We need the stator iron for an 8 kW, four-pole induction motor built into an air-cooled spindle. It runs at 400 Hz at 12,000 rpm and 800 Hz at 24,000.

- Rotor: 65 mm across, 120 mm long, with an air gap of 0.4 mm.
- Winding: three phases, two slots per pole and phase. Each slot takes 78 wires of 0.8 mm, fed in loose, with liners.
- Housing: aluminium, 112 mm bore with a shoulder at the core's rear end. The core goes in with the housing hot and must stay tight up to 140 °C.
- An M5 set screw in the housing, at the core's mid-length, backs up the fit against turning. Its tip stands 54.5 mm from the axis, and the core may land 3° off.
- Torque 6.4 Nm.
- Output: 1,500 motors a year.

At 800 Hz eddy currents heat the iron, and their loss grows with the square of the sheet's thickness. Sheet of 0.35 mm has half the loss of 0.5 mm, so the core is stamped from M270-35A, interlocked and ground outside.

Four poles, three phases and two slots each make 24 slots. The 78 wires are 39 mm² of copper in a 79 mm² slot, a fill of 0.49, which leaves room for liners. The 2.2 mm mouths let the wires in.

The teeth are 4.4 mm wide on a pitch of 8.6, so they carry twice the air gap's flux density. The 9 mm ring behind the slots carries about 1.8 times, and 2.2 times behind the notch, so neither is much the tighter.

Outside it is 112.22 ± 0.01 mm, and the housing outgrows it by 112 × 0.000012 × 120 = 0.16 mm at 140 °C. That would use up the whole shrink of a 112.16 mm core: it would have no grip left there, and in a bore at the top of H7 it would be 0.035 mm loose. The housing's designer is asked to hold the bore to H7, so 112.035 mm at most. The shrink is then at least 112.21 − 112.035 = 0.175 mm, and at least 0.01 mm of it remains at 140 °C. The notch is 12 mm wide, so the M5 screw finds it within 3.5°.

CAD program (CadQuery, mm):

```python
"""Stator core."""

from math import radians, sin
import cadquery as cq

STATOR_D = 112
SHRINK = 0.22  # stays tight in an H7 bore at 140 C; the outside is ground to +/- 0.01
CORE_L = 120
ROTOR_D = 65
AIR_GAP = 0.4
STATOR_NOTCH = (12, 1.5)
SLOTS, SLOT_R, TOOTH, SLOT_MOUTH = 24, (34, 47), 4.4, 2.2
STATOR_FIT, STATOR_BORE, NOTCH_Y = STATOR_D + SHRINK, ROTOR_D + 2 * AIR_GAP, STATOR_NOTCH[1] - STATOR_D / 2


def stator_slot():
    """Slot between teeth with parallel sides, with its mouth."""
    half = [r * sin(radians(180 / SLOTS)) - TOOTH / 2 for r in SLOT_R]
    profile = (
        cq.Sketch()
        .polygon([
            (SLOT_R[0], -half[0]),
            (SLOT_R[1], -half[1]),
            (SLOT_R[1], half[1]),
            (SLOT_R[0], half[0]),
            (SLOT_R[0], -half[0]),
        ])
        .vertices()
        .fillet(1)
    )
    mouth = cq.Workplane("XY").center(SLOT_R[0], 0).rect(4, SLOT_MOUTH).extrude(CORE_L)
    return cq.Workplane("XY").placeSketch(profile).extrude(CORE_L).union(mouth)


stock = 0

slot = stator_slot().val()
notch = (
    cq.Workplane("XY")
    .center(0, NOTCH_Y - 2)
    .rect(STATOR_NOTCH[0], 4)
    .extrude(CORE_L)
)

core = (
    cq.Workplane("XY")
    .circle(STATOR_FIT / 2 + stock)
    .circle(STATOR_BORE / 2)
    .extrude(CORE_L)
    .polarArray(0, 0, 360, SLOTS)
    .eachpoint(lambda loc: slot.moved(loc), combine="cut")
    .cut(notch)
)

result = core
```
